- Job: connect the trunking's earth to the cable's earth lug, and bond the steel housing on the way, in a 250 A plug-in tap-off unit.
- Datum: y from the middle of the trunking's earth bar, z from the tops of the trunking's rails.
- Plug: two contact fingers, 25 mm wide, clamp the part between them, 5 mm apart. Their tops are at z = 1, their M6 screws at z = -6 and -21. The trunking bar's upper edge is at z = -40.
- First steel bridge: top at z = 139, M6 nut at y = 73.5.
- Second bridge: top at z = 109, M6 nut at y = 249.5, far edge at y = 275.5. Both are galvanised and earthed.
- Cable lug: M10 at y = 291.5, bolt head below; cores up to 120 mm².
- The neutral bar, 25 mm wide, runs parallel at 42 mm; keep 8 mm clear.
- Current: none in service; in a fault beyond the fuses, 25 kA prospective, limited by these to what 250 A links let through.
- Output: 2,000 a year.

The earth path should be one piece, without a joint between plug and lug. I cut it from 25 x 5 mm copper bar, pierce it, bend it and tin it.

The 5 mm fills the gap between the fingers. The section is 125 mm², a little more than the largest core; beside the 7.5 mm holes it is (25 - 7.5) x 5 = 87.5 mm². How it bears the fault current is to be tested. At 25 mm wide it keeps 17 mm from the neutral bar.

The foot ends at z = -30, 10 mm above the trunking's bar. From there the bar rises, turns over the first bridge, steps down 30 mm and lies flat on the second. An M6 screw at each bridge bonds the housing directly, and tin keeps bare copper off the zinc.

The M10 hole is 11 mm. At y = 291.5 its bolt's head, 18.5 mm over the corners, clears the bridge by nearly 7 mm. The bends have a 5 mm inside radius.

The model, in CadQuery:

```python
"""Earth bar. The brief's datum lies at y = 76.5, z = 153 here."""

import cadquery as cq

CLEAR = {3.5: 4, 5: 5.5, 6: 6.6, 8: 9, 10: 11}
WIDE_HOLE = 7.5  # for M6 across bends
TOP, FLOOR = 370, 155
FRONT = 2
CHEEK_RIB = 22
TRUNKING_W = 240
TRUNKING_Y = FRONT + CHEEK_RIB + 0.5 + TRUNKING_W / 2
BAR_W, BAR_T, BAR_END = 25, 5, 12.5
BASE_DEPTH = 78
BUS_PITCH = 34
EARTH_LEAD = 10  # earth makes first and parts last
PLUG_Y = TRUNKING_Y - 2 * BUS_PITCH
PLUG_TOP = FLOOR + 9 - EARTH_LEAD
PLUG_BOLTS = (7, 22)
PLUG_LAP = 31
BRIDGE_Z = TOP - BASE_DEPTH
CRANK_Y, CRANK = 305, 30
NEAR_POST_Y, FAR_POST_Y = 150, 326
EARTH_LUG_Y = 368  # its bolt's head clears the bridge

HALF_T = BAR_T / 2
INNER_R, OUTER_R = BAR_T, 2 * BAR_T

# The middle of the bar's thickness
bottom = PLUG_TOP - PLUG_LAP
high = BRIDGE_Z + HALF_T
low = high - CRANK
end = EARTH_LUG_Y + BAR_END

# Up from the plug, over the first bridge, down the crank and on to the cable lug
bar = (
    cq.Workplane("YZ")
    .moveTo(PLUG_Y - HALF_T, bottom)
    .lineTo(PLUG_Y - HALF_T, high + HALF_T - OUTER_R)
    .tangentArcPoint((OUTER_R, OUTER_R))
    .lineTo(CRANK_Y + HALF_T - OUTER_R, high + HALF_T)
    .tangentArcPoint((OUTER_R, -OUTER_R))
    .lineTo(CRANK_Y + HALF_T, low + HALF_T + INNER_R)
    .tangentArcPoint((INNER_R, -INNER_R))
    .lineTo(end, low + HALF_T)
    .lineTo(end, low - HALF_T)
    .lineTo(CRANK_Y - HALF_T + OUTER_R, low - HALF_T)
    .tangentArcPoint((-OUTER_R, OUTER_R))
    .lineTo(CRANK_Y - HALF_T, high - HALF_T - INNER_R)
    .tangentArcPoint((-INNER_R, INNER_R))
    .lineTo(PLUG_Y + HALF_T + INNER_R, high - HALF_T)
    .tangentArcPoint((-INNER_R, -INNER_R))
    .lineTo(PLUG_Y + HALF_T, bottom)
    .close()
    .extrude(BAR_W / 2, both=True)
)

plug_holes = (
    cq.Workplane("XZ")
    .pushPoints([(0, PLUG_TOP - z) for z in PLUG_BOLTS])
    .circle(CLEAR[6] / 2)
    .extrude(-(PLUG_Y + BAR_T))
)
post_holes = (
    cq.Workplane("XY")
    .pushPoints([(0, NEAR_POST_Y), (0, FAR_POST_Y)])
    .circle(WIDE_HOLE / 2)
    .extrude(TOP)
)
lug_hole = cq.Workplane("XY").center(0, EARTH_LUG_Y).circle(CLEAR[10] / 2).extrude(TOP)

result = bar.cut(plug_holes).cut(post_holes).cut(lug_hole)
```
